- Insulates a charged steel nozzle from the earthed aluminium mount above it, and forms the ceiling of the slot in which the nozzle slides.
- Datum: the stream's axis; z = 0 on top of the nozzle seat, y to the rear.
- Mount: flat underside at z 2, from x −17 to 17 and y −24 to 18, where its post goes down.
- Nozzle seat: flat top, 1 mm shorter at the rear. Its slot is open upward and runs out to the front; the nozzle's top lies at z −0.05.
- Glass cuvette: 12 x 6 mm, sharp-cornered, centred on the axis. It comes down through the gap to z 0 and is positioned by the mount; nothing else may push on it.
- Through the gap run 3 mm dowels at (−9.5, −9.5) and (9.5, 9.5), and M3 screws at (−9.5, 9.5) and (9.5, −9.5), which clamp the stack.
- Up to 200 V; wetted by saline, bleach and 70% ethanol.
- 200 a year.

Air alone would hold 200 V across 2 mm, but a film of saline could bridge it. I therefore fill the gap with solid PEEK, which also withstands bleach and ethanol. The field through it is only 200 / 2 = 100 V/mm.

The plate is 34 x 41 x 2 mm, the nozzle seat's outline, so it covers the nozzle's whole slot except at the cuvette's window. Flat faces let the screws clamp mount, plate and seat together.

At the window, the gap round the cuvette and the corner reliefs lie above the nozzle, and saline in them could bridge the 2 mm to the mount. They are therefore filled with soft silicone, flush with the plate's underside, which cures before the seat goes on; the cuvette's end face is kept clean. I choose a neutral-curing paste: it doesn't corrode the aluminium or run on into the mount, and it too withstands bleach and ethanol. The plate's front edge is only 2 mm high and must be wiped dry after each change of nozzle.

The plate has no positioning to do, so every opening is loose. The window leaves 0.2 mm on each side of the cuvette. The two screw holes are 3.4 mm. Dowel holes of that size would let the plate shift by the same 0.2 mm, which leaves nothing for tolerances, and it could press on the glass. The two dowel holes are therefore 3.1 mm: the plate shifts by only 0.05 mm and stays 0.15 mm off the cuvette.

It is milled from sheet in one set-up. A round cutter cannot make the sharp corners that the cuvette needs, so the window has a 4.4 mm relief at each corner.

CAD program (OpenSCAD, mm):

```openscad
// Nozzle roof. Keeps the charged nozzle off the earthed mount.

$fn = 96;

CUVETTE = 12;
CUVETTE_T = 6;
CELL_D = 34;
STACK = [for (a = [-1, 1], b = [-1, 1]) [a * 9.5, b * 9.5]];
SEAT_PINS = [STACK[0], STACK[3]];
SEAT_SCREWS = [STACK[1], STACK[2]];
ROOF_T = 2;
SEAT_FRONT = -24;

module bore(places, d) {
    for (p = places)
        translate(p) circle(d = d);
}

module cuvette_window(play) {
    x = CUVETTE / 2 + play;
    y = CUVETTE_T / 2 + play;
    square([2 * x, 2 * y], center = true);
    bore([for (a = [-1, 1], b = [-1, 1]) [a * (x - 2.2), b * y]], 4.4);  // corner reliefs
}

module roof() {
    linear_extrude(ROOF_T)
        difference() {
            translate([-CELL_D / 2, SEAT_FRONT])
                square([CELL_D, CELL_D / 2 - SEAT_FRONT]);
            cuvette_window(0.2);  // filled with silicone round the cuvette
            bore(SEAT_SCREWS, 3.4);
            bore(SEAT_PINS, 3.1);  // keeps the plate off the cuvette
        }
}

roof();
```
